The bottom case of a bookcase needs a floor for folios: 300 N, spread over its area. It should look pale and clean when the door is open.

The case sides' inner faces are 838 mm apart and can be grooved up to 5 mm deep. At front and rear there are sills whose inner faces are 310 mm apart. Each sill has a ledge that reaches 8 mm under the floor along its full length. The floor's top must be flush with the sills, 22 mm above the deck below. The height of the ledges and the width of the grooves will be cut to suit your thickness.

Heated rooms, 30 to 65% humidity; the floor must not shrink away from the sills. 300 a year.

Plywood keeps its size through the humidity range and comes with a pale face, so the part is a plain sawn rectangle, 848 x 310 x 9 mm. The length adds 5 mm at each end for the grooves in the sides; the width fills the space between the sills.

Thickness follows from the short span. Supported on both ledges, the board is free over 294 mm. At 300 N over the whole floor and a stiffness of 4,000 N/mm², a 9 mm board sags about 0.5 mm there, which books will not show. It leaves 13 mm free above the deck.

It needs no holes or edge work: the ledges and grooves hold it on all four sides, and it is glued in.

The model, in CadQuery:

```python
"""Deep floor."""

import cadquery as cq

WIDTH = 868
DEEP_D = 374
SIDE_T = 15
FLOOR_T = 9
BACK_T = 6
HOUSING = 5
SILL_W = 19
INNER = WIDTH - 2 * SIDE_T
DOOR_T = 18
FELT_T = 2
depth = DEEP_D
length = INNER + 2 * HOUSING
width = depth - DOOR_T - FELT_T - BACK_T - 2 * SILL_W
thickness = FLOOR_T

result = (
    cq.Workplane("XY")
    .box(length, width, thickness, centered=(True, False, False))
    .translate((0, -width, 0))
)
```
